Chips and coolant strike the nose of a 14,000 rpm milling spindle, where this standing ring forms a labyrinth with a turning steel ring, 110 mm across, and spreads sealing air of about 1 bar into it without rubbing. Measured from the front face of the fixed cover, the recess for the part is 128 mm across and 12 mm deep; the turning ring reaches from 11 mm ahead of that face to 11 mm behind it and has a groove from 7.5 to 9.5 mm behind. The recess's floor has eight evenly spaced M2.5 threads, 7 mm deep, on a 119.4 mm circle, one of them 30 degrees clockwise from the top as seen from the tool. A single 4 mm drilling brings the air into the recess's rear corner, 60 degrees from the top, and yearly output is 300 spindles with one ring each.

A rubbing lip would run at 2π × 0.055 × 14,000/60 = 81 m/s. The ring therefore keeps a radial gap of 0.4 mm and leaves the sealing to the air.

Air arrives at one point but is needed all round. The rear 7 mm of the outside is turned down to 124 mm, which leaves a passage 2 mm high inside the recess. It offers 14 mm² each way round, while the eight 1.2 mm nozzles have only 9 mm² together, so they share the air fairly evenly. They point at the middle of the groove in the turning ring.

Eight M2.5 screws with sunk heads stand midway between the nozzles, so no drilling meets a screw. The ring is turned from CuCr1Zr: should the two ever touch, it is softer than the steel, carries heat away and is less likely to seize.

CAD program (CadQuery, mm):

```python
"""Seal ring. Standing half of the labyrinth; the sealing air runs round its rebate and enters by eight nozzles.

The origin is on the spindle's axis, 12 mm ahead of the cover's front face; Z runs rearward and X points to the top.
"""

import cadquery as cq

SLIDE = 0.025
LABYRINTH = 0.4
NOSE_RING_R = 55
SEAL_RING_R = 64
COVER_Z = 12
SEAL_RING_END = 24
AIR_RING_R = 62
AIR_RING_Z = 17
SEAL_SCREW_R, SEAL_SCREWS, SEAL_SCREW_ANGLE = 59.7, 8, -15
NOZZLES, NOZZLE_ANGLE = 8, SEAL_SCREW_ANGLE + 22.5
NOZZLE_Z, NOZZLE_D, NOZZLE_DEPTH = 20.5, 1.2, 7

front = COVER_Z - 1
outer = SEAL_RING_R - SLIDE
inner = NOSE_RING_R + LABYRINTH

# half section, with its chamfers
SEAL_RING = [
    (outer - 1, front), (outer, front + 1),
    (outer, AIR_RING_Z - 0.5), (outer - 0.5, AIR_RING_Z),
    (AIR_RING_R, AIR_RING_Z), (AIR_RING_R, SEAL_RING_END),
    (inner + 0.3, SEAL_RING_END), (inner, SEAL_RING_END - 0.3),
    (inner, front + 0.5), (inner + 0.5, front),
]
ring = cq.Workplane("XZ").polyline(SEAL_RING).close().revolve(360, (0, 0, 0), (0, 1, 0))

# screw holes, counterbored from the front
screws = (
    cq.Workplane("XY", origin=(0, 0, front))
    .polarArray(SEAL_SCREW_R, SEAL_SCREW_ANGLE, 360, SEAL_SCREWS)
)
ring = ring.cut(screws.circle(2.9 / 2).extrude(13, combine=False))
ring = ring.cut(screws.circle(5 / 2).extrude(2.7, combine=False))

# air nozzles, from the rebate to the bore
nozzle = (
    cq.Workplane("YZ", origin=(AIR_RING_R - NOZZLE_DEPTH, 0, NOZZLE_Z))
    .circle(NOZZLE_D / 2)
    .extrude(NOZZLE_DEPTH)
)
for k in range(NOZZLES):
    ring = ring.cut(nozzle.rotate((0, 0, 0), (0, 0, 1), NOZZLE_ANGLE + k * 360 / NOZZLES))

result = ring
```
